- A robot joint's output angle is read from a magnet ring on its central tube; this part holds the ring there.
- Tube: Ø24.99 beyond a step to Ø26.5. Datum z = 0 is that step. A flat, 0.4 mm deep and 5 mm long, is centred at z 5.7, angle 0°.
- On the step lies a shim, 25 × 35, chosen from 0.1 to 1 mm, nominally 0.5.
- Magnet ring 56 × 41 × 2, bonded, facing the step's side: its read face at z 0, the sensor chip 0.4 mm below.
- A circuit board, bore 33, fills z 5.6 to 7.2 and is fitted later. A bearing's inner ring starts at z 9.6.
- Turns at up to 24 rpm; the angle must return after removal.
- 500 a year, indoors.

Here the ring faces down and the fixing has to pass up through a board, so the hub is a thin flange with a neck. It is turned from 6061-T6, with bore and ring seat finished in one holding.

A pilot, 40.98 mm by 1.5 mm, enters the ring from above and stops 0.5 mm short of its read face. The flange over it is 48 mm across and 1.2 mm thick, which keeps it 2.4 mm below the board.

The neck is 31 mm across, 1 mm clear of the board's bore on each side. Its 3 mm wall takes M3 set screws 3 mm long, which end flush or just below. They are tightened before the board goes on.

One screw, at 0°, bears on the tube's flat and brings the angle back after removal. The second is at 120°. The hub ends 1.4 mm short of the bearing on the nominal shim.

The model, in CadQuery:

```python
"""Output encoder hub. Here z = 0 is the pilot's end, which lies on the shim: 0.5 mm above the tube's step with the nominal shim."""

import cadquery as cq

SEAM = 0.2
EDGE = 0.3
TUBE_BEARING = (25, 37, 7, 3, 18)
MAGNET_RING_BORE = 41
RING_PILOT_D, RING_PILOT_L, RING_SEAT_D = MAGNET_RING_BORE - 0.02, 1.5, 48
OUTPUT_HUB_T, OUTPUT_HUB_NECK_D, OUTPUT_HUB_NECK_L = 1.2, 31, 5
OUTPUT_HUB_L = RING_PILOT_L + OUTPUT_HUB_T + OUTPUT_HUB_NECK_L
OUTPUT_HUB_SCREW_Z = OUTPUT_HUB_L - OUTPUT_HUB_NECK_L / 2
SET_M = 3
SET_ANGLES = (0, 120)

hub = (
    cq.Workplane("XY")
    .circle(RING_PILOT_D / 2).extrude(RING_PILOT_L)
    .faces(">Z").workplane().circle(RING_SEAT_D / 2).extrude(OUTPUT_HUB_T)
    .faces(">Z").workplane().circle(OUTPUT_HUB_NECK_D / 2).extrude(OUTPUT_HUB_NECK_L)
    .faces(">Z").workplane().hole(TUBE_BEARING[0])
)
hub = hub.faces("<Z or >Z").edges().chamfer(EDGE)
hub = hub.edges("%CIRCLE").edges(cq.selectors.RadiusNthSelector(-1)).chamfer(SEAM)

set_screw_hole = (
    cq.Workplane("YZ", origin=(0, 0, OUTPUT_HUB_SCREW_Z))
    .circle(SET_M / 2)
    .extrude(RING_SEAT_D / 2)
)
for angle in SET_ANGLES:
    hub = hub.cut(set_screw_hole.rotate((0, 0, 0), (0, 0, 1), angle))

result = hub
```
